A hydraulic pump leaves the factory with one of its two delivery ports unused, and this part shuts that port against mineral oil at up to 280 bar, with mud and weather outside. The port is an SAE J518 1 1/4 inch pad: a flat face without a seal groove, a 32 mm bore in its middle, and four M10 threads at 58.7 x 30.2 mm about it. Yearly need: 1,000.

The port face has no groove, so the plate must carry the seal as well as the pressure. Its groove is 37.2 mm inside, 42.8 mm outside and 1.55 mm deep, for a 38 x 2 mm O-ring. That leaves a 2.6 mm land round the 32 mm bore.

Pressure acts out to the groove's rim: 1,439 mm² x 28 MPa = 40 kN, or 10 kN a bolt. Between the bolt pairs the plate bends under 20 kN x 20 mm = 400 Nm. Its middle is 76 mm wide and 14 mm thick, which gives about 165 MPa, under half the yield of S355. At 10 mm thick it would reach about 320 MPa.

The outline is a 38 mm radius disc with an ear at each end for two 11 mm bolt holes. It is milled from flat bar, which needs no tooling of its own.

The part in build123d (millimetres):

```python
"""Blanking plate."""

from collections import namedtuple
from math import acos, cos, degrees, hypot, radians, sin
from build123d import *

X, Y, Z = Vector(1, 0, 0), Vector(0, 1, 0), Vector(0, 0, 1)
CORD, GLAND_W, GLAND_H = 2, 2.8, 1.55  # O-rings and their grooves
SIDE_PORT = (32, 58.7, 30.2)
BLANK_R, BLANK_LOBE, BLANK_T, BLANK_RING = 38, 10, 14, 38


def polar(r, angle, z=0):
    return Vector(r * cos(radians(angle)), r * sin(radians(angle)), z)


def bolt_places(port, centre, across=Z):
    return [Vector(centre) + X * a * port[1] / 2 + across * b * port[2] / 2 for a in (-1, 1) for b in (-1, 1)]


Holes = namedtuple("Holes", "places along d depth kind pitch threaded profile", defaults=("drill", 0, 0, None))


def drill_under(d, pitch):
    step = 0.05 if d - pitch < 13 else 0.25
    return round(round((d - pitch) / step) * step, 2)


BLANK_HOLES = {"bolt holes": Holes(bolt_places(SIDE_PORT, (0, 0, 0), Y), Z, 11, BLANK_T + 1)}


def spun(*corners):
    """The solid that a closed line of (diameter, z) sweeps about z."""
    return Solid.revolve(Face(Wire.make_polygon([(d / 2, 0, z) for d, z in corners])), 360, Axis.Z)


def drill(holes):
    for h in holes.values():
        d = drill_under(h.d, h.pitch) if h.pitch else h.d
        mouth = [(h.d, 0), (h.d, h.threaded), (d, h.threaded)] if h.pitch else [(d, 0)]
        lead = 0 if max(map(abs, h.along)) > 0.999 or h.pitch else -d / 2
        wall = h.profile or [(h.d, lead), *mouth[1:], (d, h.depth)]
        tool = spun((0, wall[0][1]), *wall, (0, h.depth + 0.3 * d * (h.kind == "drill")))
        add([Plane(p, z_dir=h.along) * tool for p in h.places], mode=Mode.SUBTRACT)


def tangent_angle(radius, corner):
    return degrees(acos(corner[0] / hypot(*corner)) + acos(radius / hypot(*corner)))


def lobed(radius, corners):
    """A disc, with tangents out to an ear at each end of x whose corners are (±x, ±y)."""
    x, y = corners
    touch = polar(radius, tangent_angle(radius, corners))
    with BuildSketch(mode=Mode.PRIVATE) as outline:
        with BuildLine():
            for s in (1, -1):
                Polyline((s * touch.X, -s * touch.Y), (s * x, -s * y), (s * x, s * y), touch * s)
                ThreePointArc(touch * s, (0, s * radius), (-s * touch.X, s * touch.Y))
        make_face()
        fillet([v for v in outline.vertices() if abs(v.X) > x - 0.01], 8)
    return outline.sketch


def blank_outline():
    return lobed(BLANK_R, (SIDE_PORT[1] / 2 + BLANK_LOBE, SIDE_PORT[2] / 2 + BLANK_LOBE - 2))


def make_ring(inner, outer, height):
    return spun((inner, 0), (outer, 0), (outer, height), (inner, height))


with BuildPart() as plate:
    extrude(blank_outline(), BLANK_T)
    chamfer(plate.edges().group_by(Axis.Z)[-1], 1)
    add(make_ring(BLANK_RING + CORD - GLAND_W, BLANK_RING + CORD + GLAND_W, GLAND_H), mode=Mode.SUBTRACT)
    drill(BLANK_HOLES)

result = plate.part
```
